This body holds a servo motor's wound core and joins a front flange to a rear bracket 60 mm behind it, each entering with a 40 h6 spigot 2 mm long and sealed by an O-ring 55 x 1. From the front face and shaft axis: the core, 57.6 mm across flats, fills z 7.2 to 51.3; a 33 mm rotor turns in its 34 mm bore; the 35 mm front bearing reaches z 2.4 and must float 0.9 mm further; M3 tie screws pass at (16.3, 26.7) and its quarter turns; M5 heads, 8.5 mm wide, sit at the corners on a 70 mm circle; the power plug lands 34.6 mm above the axis at x -8.7, z 51, with M2 screws 20 x 11.4 mm apart. In the front face a heat ring, 44 mm inside and 53.3 mm outside, lies bare against the flange and leads 47 W into it, and a 2.4 mm peg at (15.6, -26.8) enters a hole in the flange and clocks it. From the rear face a 3.8 mm earth post at (0, 24.4) passes through the bracket and clocks that. Outside the plug's seat it stays within 60 mm square, carries 3.8 N m, insulates at 125 °C, and 100,000 are needed yearly.

The body must grip the core, insulate the coils and be the housing, so bakelite is transfer-moulded round the wound core. The 60 mm square leaves only 1.2 mm of skin over the core's flats; shrinkage may crack it, and that needs testing.

Four slides form the sides, which therefore have no taper. Corner flutes of 5.4 mm radius leave 1.15 mm round the M5 heads. The tie holes are 3.3 mm at mid-length and widen to 3.9 mm at both ends, so that their mould pins draw out each way.

Moulding can't hold the spigot fits, so both 40 mm seats, 2.2 mm deep, are bored true to the core afterwards. Behind them a 35.9 mm recess runs to z 3.3 and gives the bearing its 0.9 mm. The O-ring grooves are 0.8 mm deep and squeeze the cord by 20%. A pad at the rear rises to 34.6 mm and holds four nuts for the plug.

The model, in CadQuery:

```python
"""Stator body.

z = 0 is its front face, and y points toward the power plug.
Names that end in _Z count from the motor's mounting face, 9 mm before that face.
"""

import math
import cadquery as cq

FRAME = 60
BOLT_CIRCLE = 70
FLUTE_R, FLUTE_OPEN, EDGE_R = 5.4, 2, 0.6  # corner flutes round the mounting screws
SCREW_OUT, SCREW_SIDE = 26.7, 16.3  # each tie screw's two distances from the axis
M3_CLEAR = 3.4
LEAD_IN = 0.4
BODY_Z = 9
CAST_DRAFT = 1.5
CAST_STOCK = 0.4
SPIGOT_D = 40
SPIGOT_H = 2
CLOCK_AT, CLOCK_D, CLOCK_H = (15.6, -26.8), 2.4, 1.4  # a peg on the body clocks the flange
TEETH = 12
FIRST_TOOTH = 15
SHEET, SHEETS, END_SHEETS, STACK_Z = 0.35, 126, 7, 16.2
STACK = SHEET * SHEETS
BORE = 34
CORE_FLAT, CORE_EAR, CORE_NOTCH, CORE_NOTCH_SIDE, CORE_CORNER = 28.8, 18, 23.8, 13.4, 22.2
SHOE_BACK = 17.9
YOKE_IN = 24.6
SLOT_GAP = 2.2
CORE_PIN_OUT = 28
CORE_PIN_D = 1.2
CORE_PIN_L = 12
LINER_T = 0.2
WALL_GAP = 0.6
BED_H, BED_R, INNER_WALL_H, OUTER_WALL_H, OUTER_WALL_R = 0.9, 0.8, 3, 4.4, 26.2
TERMINAL_OUT = 25.6
TERMINAL_SIDE = 3
TERMINAL_D = 0.8
TERMINAL_L = 5.5
TERMINAL_FLOOR = 1.2
TERMINAL_BOSS = 2.2
BOARD_SEAT, PEG_AT, PEG_D, PEG_H = (1.5, 3, 4.8), 25.4, 1.2, 2.3
COIL_IN = SHOE_BACK + LINER_T
COIL_OUT = YOKE_IN - LINER_T
COIL_GAP, COIL_END = (0.55, 0.25), (2, 3.5)  # at shoe and yoke: from the coil to the slot's middle, and its build over the tooth's end
HEAT_OD, HEAT_ID, HEAT_NOSE_D, HEAT_HOLE, HEAT_WEB, HEAT_SHOULDER, HEAT_ROOM = 56.6, 52.6, 53.4, 44, 1.3, 2.1, 2.7
WIRING_Z, WIRING_T = STACK_Z + STACK + BOARD_SEAT[2], 1.2
WIRING_ID, WIRING_OD, EAR_SIDES, EAR_TOP, EAR_R = 41, 56, (-16, -3, 9.6), 33.4, 1.5
EARTH_AT = (0, 24.4)
EARTH_NECK = 3
EARTH_TAIL = 1.5
EARTH_TAIL_L = 1.5
BRACKET_Z = 69
RESIN_DRAFT, RECESS_H, BORE_MOUTH = 0.55, SPIGOT_H + 0.2, 0.4
FLOAT_D, FLOAT_H = 35.9, 3.3  # leaves the front bearing 0.9 to float rearward
SEAL_ID, SEAL_CORD, GROOVE_W, GROOVE_H = 55, 1, 1.35, 0.8  # O-ring 55 x 1
POWER_X, POWER_Z = -8.7, 60
PAD_W, PAD_Z, PAD_TOP, PAD_LIP, PAD_ROOT, PAD_DRAFT = 27.6, 50.3, 34.6, 32.2, 26.5, 2
INSERT_PITCH, INSERT_D, INSERT_L = (20, 11.4), 3, 3
POWER_FOOT = (12, 6)
CONTACT_PITCH, CONTACT_T, BLADE_W, LEG_W, BLADE_TOP = 2.6, 0.6, 1.5, 0.8, 39.6
LEG_HIGH, LEG_LOW, LEG_PROUD = 32, 28.7, 0.8  # staggered for creepage


def rounded(corners):
    """A face from (x, y, corner radius) points."""
    wire = cq.Wire.makePolygon([cq.Vector(x, y, 0) for x, y, _ in corners], close=True)
    for radius in sorted({corner[2] for corner in corners} - {0}):
        places = [corner[:2] for corner in corners if corner[2] == radius]
        wire = wire.fillet2D(radius, [v for v in wire.Vertices() if any(math.dist(v.toTuple()[:2], place) < 1e-5 for place in places)])
    return cq.Sketch().face(wire)


def turned(point, angle):
    c, s = math.cos(math.radians(angle)), math.sin(math.radians(angle))
    return (point[0] * c - point[1] * s, point[0] * s + point[1] * c, *point[2:])


def fourfold(corners):
    return [turned(corner, 90 * k) for k in range(4) for corner in corners]


def eightfold(corners):
    return fourfold(corners + [(y, x, r) for x, y, r in corners[::-1] if x != y])


def lathe(points):
    """A half section of (diameter, z) points, revolved about z."""
    return cq.Workplane("XZ").polyline([(d / 2, z) for d, z in points]).close().revolve(360, (0, 0, 0), (0, 1, 0))


def around(part, first=0):
    """One copy of the part for each tooth or slot."""
    return part.newObject([part.val().rotate(cq.Vector(0, 0, 0), cq.Vector(0, 0, 1), first + 360 * k / TEETH) for k in range(TEETH)])


TIE_SCREWS = fourfold([(SCREW_SIDE, SCREW_OUT)])
BOLT_AT = turned((BOLT_CIRCLE / 2, 0), 45)
TOOTH_TERMINALS = [(TERMINAL_OUT, side * TERMINAL_SIDE) for side in (-1, 1)]  # start, finish
CORE_PIN_AT = turned((CORE_PIN_OUT, 0), FIRST_TOOTH + 2 * 360 / TEETH)
CONTACTS = [(POWER_X + CONTACT_PITCH * (1.5 - k), (LEG_LOW, LEG_HIGH)[k % 2]) for k in range(4)]  # earth, U, V, W


def frame_outline():
    """The square with a flute in each corner."""
    root = BOLT_AT[0] - FLUTE_R / math.sin(math.radians(45 + FLUTE_OPEN)) / math.sqrt(2)
    flat = root - (FRAME / 2 - root) * math.tan(math.radians(FLUTE_OPEN))
    return rounded(eightfold([(FRAME / 2, flat, EDGE_R), (root, root, FLUTE_R)]))


def slot_edge(u, gap):
    """How far from a tooth's middle something reaches, at u from the axis, that keeps gap from the slot's middle."""
    half = math.pi / TEETH
    return u * math.tan(half) - gap / math.cos(half)


def both_sides(points):
    return points + [(x, -y) for x, y in points[::-1] if abs(y) > 1e-6]


CORE_CORNERS = fourfold([(CORE_FLAT, CORE_EAR, 0.8), (CORE_CORNER, CORE_EAR, 4), (CORE_CORNER + CORE_EAR - CORE_NOTCH, CORE_NOTCH, 1),
                         (CORE_NOTCH_SIDE, CORE_NOTCH, 2.4), (CORE_NOTCH_SIDE, CORE_FLAT, 0.8)])
COIL_SIDE = [slot_edge(u, gap) for u, gap in zip((COIL_IN, COIL_OUT), COIL_GAP)]


def inner_wall():
    """The shoe's shape, a little wider."""
    outline = both_sides([(u, -slot_edge(u, WALL_GAP)) for u in (BORE / 2 - 2, COIL_IN)])
    return cq.Workplane("XY").polyline(outline).close().extrude(INNER_WALL_H)


def board_seat():
    """What the wiring board lies on, and the peg that enters it before the pins do."""
    seat = cq.Workplane("XY", origin=(PEG_AT - 0.1, 0, OUTER_WALL_H)).box(
        *BOARD_SEAT[:2], BOARD_SEAT[2] - OUTER_WALL_H, centered=(True, True, False))
    peg = cq.Workplane("XY", origin=(PEG_AT, 0, BOARD_SEAT[2])).circle(PEG_D / 2).extrude(PEG_H).faces(">Z").edges().chamfer(0.3)
    return seat.union(peg)


def coil_outside():
    """The winding fills its half of each slot, so that it grows toward the yoke."""
    shoe, yoke = [cq.Sketch().rect(2 * side, STACK + 2 * (BED_H + end)).vertices().fillet(BED_R + end)
                  for side, end in zip(COIL_SIDE, COIL_END)]
    return (
        cq.Workplane("YZ", origin=(COIL_IN, 0, STACK / 2))
        .placeSketch(shoe, yoke.moved(cq.Location(cq.Vector(0, 0, COIL_OUT - COIL_IN))))
        .loft(ruled=True)
    )


HEAT_L = STACK_Z - BODY_Z


def make_heat_ring():
    """Centred on the insulators and moulded in; the tie screws press the flange onto its nose.

    Drafted for a die that parts at the core's end. The nose passes inside the O-ring, 1.5 before the coils.
    At rated load and 40 C, on a plate of 0.8 K/W, the winding reaches about 105 C in filled polyester and 125 C in bakelite.
    """
    stock = CAST_STOCK
    spread = 2 * (HEAT_L - HEAT_ROOM) * math.tan(math.radians(CAST_DRAFT))
    casting = lathe([(HEAT_HOLE, -stock), (HEAT_NOSE_D - 0.1, -stock), (HEAT_NOSE_D, HEAT_WEB), (HEAT_OD - spread, HEAT_SHOULDER), (HEAT_OD, HEAT_L), (HEAT_OD + 0.1 * stock, HEAT_L + stock),
                     (HEAT_ID + 1.5 * spread + 0.1 * stock, HEAT_L + stock), (HEAT_ID + 1.5 * spread, HEAT_L), (HEAT_ID, HEAT_ROOM), (HEAT_ID - 2 * (HEAT_ROOM - HEAT_WEB), HEAT_WEB), (HEAT_HOLE + 0.3, HEAT_WEB)])
    return casting.intersect(cq.Workplane("XY").circle(HEAT_OD / 2).extrude(HEAT_L))


def wiring_board():
    """A ring, with an ear for the power socket and a lower one for the core's earth pin."""
    left, step, right = EAR_SIDES
    ears = rounded([(left, 0, 0), (right, 0, 0), (right, CORE_FLAT, EAR_R), (step, CORE_FLAT, EAR_R), (step, EAR_TOP, EAR_R), (left, EAR_TOP, EAR_R)])
    return (
        cq.Workplane("XY").circle(WIRING_OD / 2).extrude(WIRING_T)
        .union(cq.Workplane("XY").placeSketch(ears).extrude(WIRING_T))
        .edges("|Z")
        .filter(lambda e: abs(math.hypot(e.Center().x, e.Center().y) - WIRING_OD / 2) < 1e-4 and e.Center().y > 1)
        .fillet(1)
        .cut(cq.Workplane("XY").circle(WIRING_ID / 2).extrude(WIRING_T))
    )


EARTH_POST_Z = WIRING_Z + WIRING_T
EARTH_NECK_L = BRACKET_Z - EARTH_POST_Z
EARTH_POST_FOOT = [(EARTH_TAIL - 0.6, -EARTH_TAIL_L), (EARTH_TAIL, 0.3 - EARTH_TAIL_L), (EARTH_TAIL, 0), (EARTH_NECK, 0), (EARTH_NECK, EARTH_NECK_L)]
POWER_FOOT_Y = LEG_HIGH + LEG_W / 2


def contact_corners(leg):
    """A flat blade with its solder leg: x runs rearward from the blade's middle, y is the height over the shaft."""
    b, w, end = BLADE_W / 2, LEG_W / 2, WIRING_Z + WIRING_T + LEG_PROUD - POWER_Z
    drop = LEG_HIGH - leg  # a low leg slants back, away from the core
    if drop:
        knee = [(b, LEG_HIGH - 0.2, 0.3), (b + 0.9 * drop, leg + w, 0.3)], [(0.9 * drop, leg - w, 0.3), (-b, LEG_HIGH - w, 0.3)]
    else:
        knee = [(b, leg + w, 0)], [(-b, leg - w, 0.3)]
    return [(-b, BLADE_TOP, 0.6), (b, BLADE_TOP, 0.6), *knee[0], (end, leg + w, 0.3), (end, leg - w, 0.3), *knee[1]][::-1]


def make_power_contact(x, leg):
    plane = cq.Plane(origin=(x + CONTACT_T / 2, 0, POWER_Z), xDir=(0, 0, 1), normal=(-1, 0, 0))
    return cq.Workplane(plane).placeSketch(rounded(contact_corners(leg))).extrude(CONTACT_T)


POWER_PLACE = cq.Plane(origin=(POWER_X, PAD_TOP, POWER_Z), xDir=(1, 0, 0), normal=(0, 1, 0))
TERMINAL_Z = STACK_Z + STACK + TERMINAL_FLOOR
CORE_PIN_Z = TERMINAL_Z + TERMINAL_L - CORE_PIN_L


def slot_opening(gap, z, length):
    """The channel between two shoes or skirts, up to the liners; it leads the resin to the front coil ends."""
    outline = both_sides([(BORE / 2 - 2, -gap), turned((SHOE_BACK, slot_edge(SHOE_BACK, gap)), -180 / TEETH), (SHOE_BACK / math.cos(math.pi / TEETH), 0)])
    return cq.Workplane("XY", origin=(0, 0, z)).polyline(outline).close().extrude(length)


def make_ring(inside, outside, height):
    return cq.Workplane("XY").circle(outside / 2).circle(inside / 2).extrude(height)


def make_pin(d, length):
    return cq.Workplane("XY").circle(d / 2).extrude(length).edges("%CIRCLE").chamfer(d / 4)


def wound_stator():
    """All that stands in the body's mould, outside the bore; z = 0 is the body's front face."""
    outer_wall = cq.Workplane("XY").circle(OUTER_WALL_R).polygon(TEETH, 2 * COIL_OUT / math.cos(math.pi / TEETH)).extrude(OUTER_WALL_H)
    walls = around(inner_wall(), FIRST_TOOTH).add(outer_wall)

    terminals = cq.Workplane("XY", origin=(0, 0, STACK)).pushPoints(TOOTH_TERMINALS)
    tooth = (
        coil_outside()
        .union(board_seat().translate((0, 0, STACK)))
        .union(terminals.circle(TERMINAL_BOSS / 2).extrude(BOARD_SEAT[2]))
        .union(cq.Workplane("XY", origin=(0, 0, STACK)).pushPoints(TOOTH_TERMINALS).circle(TERMINAL_D / 2).extrude(TERMINAL_FLOOR + TERMINAL_L))
        .translate((0, 0, STACK_Z))
    )

    end = END_SHEETS * SHEET
    stator = (
        cq.Workplane("XY").placeSketch(rounded(CORE_CORNERS)).extrude(STACK).translate((0, 0, STACK_Z))
        .cut(around(slot_opening(WALL_GAP, STACK_Z, STACK)))
        .cut(around(slot_opening(SLOT_GAP / 2, STACK_Z + end, STACK - 2 * end)))
        .union(walls.translate((0, 0, STACK_Z + STACK)))
        .union(walls.rotate((0, 0, 0), (1, 0, 0), 180).translate((0, 0, STACK_Z)))
        .union(around(tooth, FIRST_TOOTH))
        .union(make_heat_ring().translate((0, 0, BODY_Z)))
        .union(make_ring(HEAT_ID - 1, HEAT_ID + 1, OUTER_WALL_H).translate((0, 0, STACK_Z - OUTER_WALL_H)))
        .union(wiring_board().translate((0, 0, WIRING_Z)))
    )
    for x, leg in CONTACTS:
        stator = stator.union(make_power_contact(x, leg))
    power_foot = cq.Sketch().rect(*POWER_FOOT).vertices().fillet(1)
    earth_post = lathe([(0, -EARTH_TAIL_L), *EARTH_POST_FOOT, (0, EARTH_NECK_L)])
    return (
        stator
        .union(cq.Workplane(POWER_PLACE).placeSketch(power_foot).extrude(POWER_FOOT_Y - PAD_TOP))
        .union(earth_post.translate((*EARTH_AT, EARTH_POST_Z)))
        .union(make_pin(CORE_PIN_D, CORE_PIN_L).translate((*CORE_PIN_AT, CORE_PIN_Z)))
        .union(cq.Workplane(POWER_PLACE).rarray(*INSERT_PITCH, 2, 2).circle(INSERT_D / 2).extrude(-INSERT_L))
        .translate((0, 0, -BODY_Z))
    )


BODY_L = BRACKET_Z - BODY_Z
BODY_PARTING = BODY_L / 2
BODY_SEAT = [(SPIGOT_D + 2 * LEAD_IN, 0), (SPIGOT_D, LEAD_IN), (SPIGOT_D, RECESS_H)]


def body_hollows():
    """The bore, the spigots' seats, the seals' grooves and the tie holes, which widen toward each end."""
    end = [(0, 0), *BODY_SEAT, (FLOAT_D + 0.1, RECESS_H), (FLOAT_D, FLOAT_H), (BORE + 2 * BORE_MOUTH, FLOAT_H), (BORE, FLOAT_H + BORE_MOUTH)]
    hollows = lathe(end + [(d, BODY_L - z) for d, z in end[::-1]])
    groove = make_ring(SEAL_ID + SEAL_CORD - GROOVE_W, SEAL_ID + SEAL_CORD + GROOVE_W, GROOVE_H)
    for z in (0, BODY_L - GROOVE_H):
        hollows = hollows.union(groove.translate((0, 0, z)))
    waist = M3_CLEAR / 2 - 0.05
    mouth = waist + BODY_PARTING * math.tan(math.radians(RESIN_DRAFT))
    tie_hole = lathe([(0, 0), (2 * mouth, 0), (2 * waist, BODY_PARTING), (2 * mouth, BODY_L), (0, BODY_L)])
    for place in TIE_SCREWS:
        hollows = hollows.union(tie_hole.translate((*place, 0)))
    return hollows


def body_outside():
    left, right, flute = POWER_X + PAD_W / 2, POWER_X - PAD_W / 2, FLUTE_R - BOLT_AT[0]
    slope = math.tan(math.radians(PAD_DRAFT))
    lean = (PAD_TOP - FRAME / 2) * slope
    pad = [(left + lean, FRAME / 2, 0), (left, PAD_TOP, 0.4), (right, PAD_TOP, 0.4), (right, PAD_LIP, 4), (flute + 0.6, PAD_ROOT - 0.6, 0), (left + lean, PAD_ROOT - 0.6, 0)]
    pad_front = cq.Plane(origin=(0, PAD_TOP, PAD_Z - BODY_Z), xDir=(1, 0, 0), normal=(0, -slope, 1))
    pad_block = (
        cq.Workplane("XY").placeSketch(rounded(pad)).extrude(BRACKET_Z - PAD_Z + 1)
        .translate((0, 0, PAD_Z - BODY_Z - 1))
        .cut(cq.Workplane(pad_front).rect(2 * FRAME, 2 * FRAME).extrude(-2))
    )
    clock_peg = cq.Solid.makeCone(CLOCK_D / 2 + 0.1, CLOCK_D / 2, CLOCK_H, cq.Vector(*CLOCK_AT, 0), cq.Vector(0, 0, -1))
    return cq.Workplane("XY").placeSketch(frame_outline()).extrude(BODY_L).union(pad_block).union(clock_peg)


def make_stator_body():
    return body_outside().cut(body_hollows()).cut(wound_stator())


result = make_stator_body()
```
